The lifting mast of a pallet stacker is bolted to the back of a thick cross bulkhead. Its bolts sit in wide holes and should only hold it back, so something must take its weight, and must set its height while the bolts go in. The mast's lowest plate is 15 mm thick and 590 mm wide, lies flat on the bulkhead's rear face, and has its lower edge 100 mm above the floor. The bulkhead's own lower edge is at 80 mm, and nothing may hang below that. With a full load, mast, carriage and pallet press down with about 16 kN. One is needed per vehicle, 60 a year.

A plain bar under the mast plate does the job, welded to the bulkhead. It is 20 mm high, which fills the space from the bulkhead's lower edge to the mast's seat. It stands out by 15 mm, so the mast plate rests on it over its full thickness.

At 500 mm length the pressure is 16,000 N / (500 x 15 mm) = 2.1 MPa. A weld along the lower edge alone, with a 6 mm throat, would see 16,000 N / (500 x 6 mm) = 5.3 MPa of shear. The load stands 7.5 mm out from the bulkhead, so it also bends that weld, with 16,000 N x 7.5 mm / (500 x 6² / 6 mm³) = 40 MPa. S355 bears both easily. The length is there to keep the mast from rocking sideways before it is bolted.

It is cut by laser as a strip from 15 mm S355 plate. It has no holes, and its upper edge stays free of weld so that the mast sits flat.

The lower edge that meets the bulkhead has an 8 mm bevel at 45 degrees, ground on after the bar is cut. A square edge leaves no place for the weld: the bar's underside is flush with the bulkhead's, so there is no corner for a fillet, and a bead on the closed seam would hang below 80 mm. The groove is welded full and ground flush; less 2 mm for the root, it gives the 6 mm throat.

The part in build123d (millimetres):

```python
"""Mast ledge. Its lower edge lies on z = 0, which is 80 mm above the floor, and its welded face on y = 0; +y points to the rear."""

from build123d import *

HEAVY = 15
SIDE_BOTTOM = 80
FOOT_TIE = (100, 330)
PAD_HALF = 250
WELD_BEVEL = 8  # at 45 degrees; its groove is welded full and ground flush


def block(x0, x1, y0, y1, z0, z1, mode=Mode.ADD, r=0):
    """A box between limits, with upright edges rounded by r."""
    with BuildSketch(Plane.XY.offset(z0)) as sketch:
        with Locations(((x0 + x1) / 2, (y0 + y1) / 2)):
            RectangleRounded(x1 - x0, y1 - y0, r) if r else Rectangle(x1 - x0, y1 - y0)
    extrude(sketch.sketch, amount=z1 - z0, mode=mode)


with BuildPart() as ledge:
    block(-PAD_HALF, PAD_HALF, 0, HEAVY, 0, FOOT_TIE[0] - SIDE_BOTTOM)
    chamfer(ledge.edges().group_by(Axis.Z)[0].sort_by(Axis.Y)[0], WELD_BEVEL)  # the lower edge that meets the bulkhead

result = ledge.part
```
